This part hangs from a ball-nut block and carries a sprung screwdriver. Datum: centreline, top of the driver's shelf.

- **Nut block, behind:** 50 wide, middle 124.5 up, 30 high, screws M4 on 40 x 20 from the front.
- **In front:** a rail 12 wide from -38 to 52, M3 every 25 from -30.5; a spring bridge from 52 to 64, M4 threads 14 either side; a light barrier, M3, 21.5 right, at 22 and 38.
- **Lower end:** a stop plate 30 wide, M3, 9 either side.
- **Rear:** two lead clips, M3, 21.5 either side, at 100. Leads run 33.5 either side.
- **Passing behind:** a fixed bearing block, 1.5 behind the nut block's front, between -36 and 74.

The bit is 86 ahead of the nut block and ends at -116. It presses with 36 N; take the whole tilting moment as entering about 25 up. It may shift 0.12 aside. 600 a year.

Stiffness sets the thickness. The thrust acts 80 mm ahead of the slide's middle, a moment of 2.9 N m. It bends the 85 mm between the driver's guide and the nut block.

With 6061-T6, 50 wide and 12 thick, I = 7,200 mm⁴ and the slope is 2,880 x 85 / (69,000 x 7,200) = 0.0005. Over the 183 mm down to the bit's tip that is 0.09 mm. At 10 mm thick it would be 0.16, too much.

The slide is a flat milled plate, 177.5 long. At 50 wide it matches the nut block and stays clear of the leads. Below the shelf it narrows to the stop plate's 30 mm.

The spring bridge's screws come from behind and are countersunk, since the bearing block passes there at 1.5 mm. The clips can stand proud, because they sit above its path. Rail, light barrier and clips share plain M3 threads right through the plate. Only the two for the stop plate are drilled from the end.

CAD program (build123d, mm):

```python
"""Z slide. Lies with its rail face up, at z = 0; y is the height above the driver shelf."""

from collections import namedtuple
from build123d import *

def grid(across, along, u=0, v=0):
    """The corners of a rectangle about (u, v); two spots if one side is 0."""
    return sorted({(u + i * across / 2, v + j * along / 2) for i in (-1, 1) for j in (-1, 1)})


CLEAR = {3: 3.4, 4: 4.5, 5: 5.5, 6: 6.6, 8: 9}  # ISO 273
SUNK_HEAD = 2.24  # ISO 10642, times the thread
Guide = namedtuple("Guide", "rail_w rail_h pitch seat block_w block_l top skirt holes thread")
MGN12 = Guide(12, 8, 25, 3.5, 27, 35, 13, 3, grid(15, 20), 3.5)  # MGN12C
LOOP_X = 33.5
NUT_BLOCK, NUT_Z, NUT_BLOCK_SCREWS = (50, 32, 30), 124.5, grid(40, 20)  # middle above the driver shelf
P_CLIP_REACH = 12
P_CLIP_SCREWS = grid(2 * (LOOP_X - P_CLIP_REACH), 0)
SLIDE_CLIP_Z = 100
SLIDE_W, SLIDE_T, SLIDE_BOTTOM = 50, 12, -38
FLOAT_RAIL_L = 90
SPRING_SEAT = SLIDE_BOTTOM + FLOAT_RAIL_L
STOP_PLATE_W, STOP_SCREW_PITCH = 30, 18
DEPTH_SENSOR = (21.5, 30)
FORK_SCREWS = grid(0, 16)
SHELF_T = 18
SPRING_BLOCK = (56, 38, 12)
SPRING_BLOCK_PITCH = 28
TURNS = {"+x": Rot(0, 90, 0), "-x": Rot(0, -90, 0), "+y": Rot(-90, 0, 0), "-y": Rot(90, 0, 0), "+z": Rot(0, 0, 0), "-z": Rot(180, 0, 0)}
CENTRE = [(0, 0)]


def point(axis, level, spot):
    """A spot gives the two other coordinates, in the order x, y, z."""
    xyz = list(spot)
    xyz.insert("xyz".index(axis[-1]), level)
    return tuple(xyz)


def shifted(spots, u=0, v=0):
    return [(a + u, b + v) for a, b in spots]


def rod(axis, d, span, spots=CENTRE, mode=Mode.ADD):
    with Locations([Pos(point(axis, sum(span) / 2, spot)) * TURNS["+" + axis] for spot in spots]):
        Cylinder(d / 2, abs(span[1] - span[0]), mode=mode)


def holes(axis, d, span, spots=CENTRE):
    rod(axis, d, span, spots, Mode.SUBTRACT)


def countersinks(face, level, thread, depth, spots):
    with Locations([Pos(point(face, level, spot)) * TURNS[face] for spot in spots]):
        CounterSinkHole(CLEAR[thread] / 2, SUNK_HEAD * thread / 2, depth, 90)


def outline(corners, plane=Plane.XY):
    """A sketch through corners (u, v) or (u, v, radius)."""
    if sum(a[0] * b[1] - b[0] * a[1] for a, b in zip(corners, corners[1:] + corners[:1])) < 0:
        corners = corners[::-1]
    with BuildSketch(plane) as sketch:
        Polygon(*[c[:2] for c in corners], align=None)
        for u, v, radius in (c for c in corners if len(c) == 3):
            fillet(sketch.vertices().sort_by_distance((u, v, 0))[0], radius)
    return sketch.sketch


def both_sides(corners):
    """The corners of one half, and their mirror image in u."""
    return corners + [(-c[0], *c[1:]) for c in reversed(corners)]


def rail_holes(guide, length):
    count = int((length - 12) // guide.pitch)
    return [(k - count / 2) * guide.pitch for k in range(count + 1)]


FLOAT_RAIL_SCREWS = [(0, SLIDE_BOTTOM + FLOAT_RAIL_L / 2 + z) for z in rail_holes(MGN12, FLOAT_RAIL_L)]

through = (-SLIDE_T, 0)
with BuildPart() as part:
    extrude(outline(both_sides([(STOP_PLATE_W / 2, SLIDE_BOTTOM), (SLIDE_W / 2, -SHELF_T), (SLIDE_W / 2, NUT_Z + NUT_BLOCK[2] / 2, 2)])), -SLIDE_T)
    holes("z", CLEAR[4], through, shifted(NUT_BLOCK_SCREWS, 0, NUT_Z))
    holes("z", 3, through, FLOAT_RAIL_SCREWS + shifted(FORK_SCREWS, *DEPTH_SENSOR) + shifted(P_CLIP_SCREWS, 0, SLIDE_CLIP_Z))
    countersinks("-z", -SLIDE_T, 4, SLIDE_T, grid(SPRING_BLOCK_PITCH, 0, 0, SPRING_SEAT + SPRING_BLOCK[2] / 2))
    holes("y", 3, (SLIDE_BOTTOM, SLIDE_BOTTOM + 10), grid(STOP_SCREW_PITCH, 0, 0, -SLIDE_T / 2))

result = part.part
```
